- Shuts a filter bowl's drain to the sump while a cartridge is fitted, and opens it as the cartridge is lifted.
- z = 0 on the bowl's floor, up positive. The cartridge's underside is at z = 4, or at 3 for long ones.
- Bore: 12 mm, from z = -10.8 down to its end at -28, with a 30° lead-in above. The sump port enters its side near z = -21.6.
- A steel retainer, from z = -3 to 0 and to 2.5 at its hub, has a 4.2 mm guide hole and limits the rise to 6 mm.
- Spring: 11 mm outside, 1.2 wire, from z = -28 to -15, pushing up with 36 N.
- Bowl pressure up to 10 bar pushes down with 113 N.
- Always in oil, to 150 °C.
- 100,000 a year.

The pin takes a 113 N push and rubs in a steel guide, so I make it of free-cutting steel, turned from bar in one chucking. Running in oil, it needs no plating.

From the top: a 4 mm tip slides in the retainer's hole and touches the cartridge at z = 4. An 11 mm land at z = -9 meets the retainer after 6 mm of rise. Below it an 8.8 mm groove holds an 8.5 x 2 O-ring, squeezed about 20% in the bore. The ring leaves the bore after some 2.5 mm, so the drain opens early in the lift.

The 11.2 mm piston under the groove is the spring's seat. A 6 mm shank runs down inside the coils and ends 1.5 mm above the bore's end. Oil pressure can sink the pin that far, and then the shank carries the load and the coils don't close. The same 1.5 mm takes up a long cartridge.

The model, in FreeCAD:

```python
"""Drain pin."""

import FreeCAD as App
import Part
from FreeCAD import Vector

WALL = 4
FLOOR_X = -16
CARTRIDGE_X = -8
RETAINER_T = 3
FLOOR_SPRING_L = 13
DRAIN_LIFT, DRAIN_SPARE = 6, 1.5  # how far the drain pin rises, and how far a longer cartridge may sink it
DRAIN_HEEL = -15
DRAIN_TIP_D, DRAIN_LAND_D, DRAIN_PISTON_D, DRAIN_SHANK_D = 4, 11, 11.2, 6
DRAIN_GROOVE = 8.8
DRAIN_GROOVE_Z = (-13.8, -11.1)


def drain_pin_profile():
    # From the tip, which the cartridge holds down, over the land that the retainer stops, to the piston's rim
    tip, land, top, stop = DRAIN_TIP_D / 2, DRAIN_LAND_D / 2, CARTRIDGE_X - FLOOR_X - WALL, -RETAINER_T - DRAIN_LIFT
    return [
        (tip - 0.5, top),
        (tip, top - 0.5),
        (tip, stop),
        (land, stop),
        (land, DRAIN_GROOVE_Z[1]),
        (DRAIN_GROOVE / 2, DRAIN_GROOVE_Z[1]),
        (DRAIN_GROOVE / 2, DRAIN_GROOVE_Z[0]),
        (DRAIN_PISTON_D / 2, DRAIN_GROOVE_Z[0]),
        (DRAIN_PISTON_D / 2, DRAIN_HEEL),
    ]


# Its shank centres the spring, and meets the bore's end when the oil's pressure sinks the pin
profile, end = drain_pin_profile(), DRAIN_HEEL - FLOOR_SPRING_L + DRAIN_SPARE
points = [(0, profile[0][1]), *profile, (DRAIN_SHANK_D / 2, DRAIN_HEEL), (DRAIN_SHANK_D / 2, end), (0, end)]
outline = Part.makePolygon([Vector(x, 0, z) for x, z in points + points[:1]])
result = Part.Face(outline).revolve(Vector(0, 0, 0), Vector(0, 0, 1), 360)
Part.show(result)
```
